Design the rear shell of a drone's camera head. It hangs on the tilt axles, carries the optics and sheds up to 6.6 W.

Origin: middle of the joint with the front shell. X to the head's left, Y up, depth to the rear.
- Front shell: 56 × 61 mm, corners cut 8 × 9.5 mm. Spigots 3.5 mm across and 0.8 mm long, with M1.6 threads, at (±23.3, ±13). Sealant shuts the joint.
- Optics plate: back face at depth 18.5; M1.6 screws at (−0.2, 22), (6.3, −22), (−18.6, −3) and (16.4, −12.4). Its electronics reach depth 26.
- Tilt axis: Y 0.9, depth 6.9. Axle ends, 5.23 mm across, reach in to X ±24.1, with shoulders at ±27.9.
- Yoke: hub faces at X ±28.8, set back at least 0.2 mm beyond 5.9 mm radius, and a beam 36.6 mm behind the tilt axis. A lug on the hub at −X, straight behind the axis, is 1.6 mm wide at 6 to 8.2 mm radius and reaches in to X −28.27. It must stop the head at −140° (down) and +113° (up), against 0.03 N m.

Rain, −20 to 50 °C. 30,000 a year.

Heat, aligned axles and steady optics all point to metal. The shell is die-cast in A380 with 1.4 mm walls, and painted. Both axle seats are reamed in one line to 5.2 mm, 0.03 mm tight, in side bosses that give about 3.3 mm of grip.

The head must turn past the yoke's beam, so the back tapers to 38 × 42 mm. The farthest point, fins included, passes 34 mm from the tilt axis, against 36.6 mm. Eight fins, 1.4 mm high, stand on the top and eight underneath, along the draw of the die.

Four posts carry the optics plate from the same casting as the axles, so the line of sight doesn't depend on the front shell. Their M1.6 threads are 3.6 mm deep.

The front's spigots enter 3.8 mm sockets. That leaves 0.3 mm for casting scatter and paint, and the screws follow in 2 mm holes.

On one side a raised arc, about 0.8 mm high, meets the yoke's lug at both ends of the tilt. At 7 mm radius 0.03 N m presses with about 4 N.

The part in build123d (millimetres):

```python
"""Head rear. The finned back, with the seats of both axles and four posts for the optics.
Z looks ahead, and the joint with the front shell lies at z = 8.5, so the brief's depth is 8.5 - z."""

import math
from build123d import *

TILT_AT = (0.9, 1.6)  # the tilt axis passes through the head's mass centre: so far over and ahead of the program's origin
TILT_FACE = 28.8
AXLE_SEAT = 5.2
AXLE_END = -4.7
TILT_RANGE, STOP_R, STOP_W, STOP_GAP = (-140, 113), (6, 8.2), 1.6, 0.27  # the stops lie in the gap between the head and the yoke's hub at -X
HEAD_REAR = [(8.5, 28, 30.5, 8, 9.5), (-8, 27.6, 30.1, 8, 9.5), (-24, 19, 21, 6, 7)]
HEAD_WALL = 1.4
HEAD_FINS = 8
HEAD_FIN_PITCH = 4.1
POST_TAP = 3.6
HEAD_SOCKET_D = 3.8
HEAD_CLEAR_D = 2
HEAD_SCREWS = [(x, y) for x in (-23.3, 23.3) for y in (-13, 13)]
CARRIER_SCREWS = [(-0.2, 22), (6.3, -22), (-18.6, -3), (16.4, -12.4)]
CARRIER_Z = -10
CUT = Mode.SUBTRACT
FLANK = Plane.YZ  # sketches across it are (y, z), and it looks toward +X


def tan(degrees):
    return math.tan(math.radians(degrees))


def pair(*shapes):
    return [*shapes, *(s.mirror(Plane.YZ) for s in shapes)]


def pin(x, y, root, tip, d, draft=0.0):
    """An upright round, d across at its tip, that widens toward its root."""
    at, length = Plane((x, y, tip), x_dir=(3, 2, 0), z_dir=(0, 0, root - tip)), abs(root - tip)
    return Solid.make_cone(d / 2, d / 2 + length * tan(draft), length, at) if draft else Solid.make_cylinder(d / 2, length, at)


def flat(points, corner=0.0, at=Plane.XY):
    face = Face(Wire.make_polygon([(*p, 0) for p in points]))
    return at * (face.fillet_2d(corner, face.vertices()) if corner else face)


def rounded(x, y, z, w, l, corner):
    return flat([(x + a * w / 2, y + b * l / 2) for a, b in ((-1, -1), (1, -1), (1, 1), (-1, 1))], corner, Plane.XY.offset(z))


def ruled(*faces):
    return Solid.make_loft([f.outer_wire() for f in faces], ruled=True)


def pad(x, y, root, tip, w, l, corner=0.0, draft=1.0):
    """An upright bar with round corners, w by l at its tip, that widens toward its root."""
    grow = abs(root - tip) * tan(draft)
    return ruled(rounded(x, y, tip, w, l, corner), rounded(x, y, root, w + 2 * grow, l + 2 * grow, corner and corner + grow))


def across(profile, x0, x1):
    """A profile (y, z), drawn out from x0 to x1."""
    face = FLANK.offset(x0) * profile if isinstance(profile, Face) else flat(profile, at=FLANK.offset(x0))
    return Solid.extrude(face, (x1 - x0, 0, 0))


def turned(profile):
    """A profile (r, z), turned about Z."""
    return Solid.revolve(flat(profile, at=Plane.XZ), 360, Axis.Z)


def blind_thread(x, y, mouth, way, depth, size=1.6, spare=3):
    """Drilled so many spare pitches deeper than it is tapped."""
    pitch = {1.6: 0.35, 2: 0.4}[size]
    r, core, end = size / 2, (size - pitch) / 2, depth + spare * pitch
    return Pos(x, y, mouth) * turned([(radius, way * z) for radius, z in ((0, -0.5), (r, -0.5), (r, depth), (core, depth), (core, end), (0, end + core * tan(31)))])


def head_section(z, w, h, cut_w, cut_h, wall=0.0):
    w, h, cut_w, cut_h = w - wall, h - wall, cut_w - 0.55 * wall, cut_h - 0.6 * wall
    half = [(w - cut_w, -h), (w, cut_h - h), (w, h - cut_h), (w - cut_w, h)]
    return flat(half + [(-x, y) for x, y in half[::-1]], 3 - wall, Plane.XY.offset(z))


def head_between(sections, z):
    """The section at z on the slope that ends a shell."""
    a, b = sections[-2:]
    return [u + (v - u) * (z - a[0]) / (b[0] - a[0]) for u, v in zip(a, b)]


def head_posts():
    return [(x, y, CARRIER_Z) for x, y in CARRIER_SCREWS]


def tilt_stop():
    """The lug on the head's right side that meets the yoke's at both ends of the tilt."""
    seam, half, beside = HEAD_REAR[0][0] - TILT_AT[1], HEAD_REAR[0][1], STOP_W / 2 + 0.03
    low, high = ([(r * math.sin(a) + math.copysign(beside, a) * math.cos(a), abs(beside * math.sin(a)) - r * math.cos(a)) for r in STOP_R] for a in map(math.radians, TILT_RANGE))
    return Pos(0, *TILT_AT) * across([(low[1][0] - 0.02, seam), *low[::-1], (0, STOP_R[0]), (3, STOP_R[0] - 0.7), *high, (high[1][0] + 0.1, seam)], STOP_GAP - TILT_FACE - 0.2, 1 - half)


cast = False

seam, back, seat = HEAD_REAR[0][0], HEAD_REAR[-1][0], TILT_FACE + AXLE_END
posts = head_posts()
with BuildPart() as room:
    add(ruled(head_section(seam + 0.1, *HEAD_REAR[0][1:], HEAD_WALL), head_section(-7.6, *HEAD_REAR[1][1:], HEAD_WALL + 0.1), head_section(*head_between(HEAD_REAR, back + HEAD_WALL), HEAD_WALL + 0.25)))
    add([pad(x + math.copysign(1.6, x), y, back, seam, 8.8, 5.6, 2.7, 1.5) for x, y in HEAD_SCREWS] + [pin(x, y, back, z, 3.8, 2) for x, y, z in posts] + pair(pad(seat + 3.2, TILT_AT[0], back, TILT_AT[1] + 4.6, 6, 8.4, 1, 1.5)), mode=CUT)
with BuildPart() as rear:
    add([ruled(*(head_section(*s) for s in HEAD_REAR)), tilt_stop()])
    crest = HEAD_REAR[1][2]
    for k in range(HEAD_FINS):
        x = (k - (HEAD_FINS - 1) / 2) * HEAD_FIN_PITCH
        add([ruled(rounded(x, way * (crest + 0.5), seam, 1.3, 2.6, 0), rounded(x, way * (crest + 0.3), -7.9, 0.9, 2.2, 0)) for way in (-1, 1)])
    add(room.part, mode=CUT)
    add([cut for x, y in HEAD_SCREWS for cut in (pin(x, y, back, seam - 2.4, 3.5, 0.9), pin(x, y, seam + 0.1, seam - 0.9, HEAD_SOCKET_D, 3))], mode=CUT)
    if not cast:
        add([pin(x, y, seam - 3, seam, HEAD_CLEAR_D) for x, y in HEAD_SCREWS] + [blind_thread(x, y, z, -1, POST_TAP) for x, y, z in posts] + pair(Location(FLANK) * pin(*TILT_AT, seat - 1, seat + 6, AXLE_SEAT)), mode=CUT)

result = rear.part
```
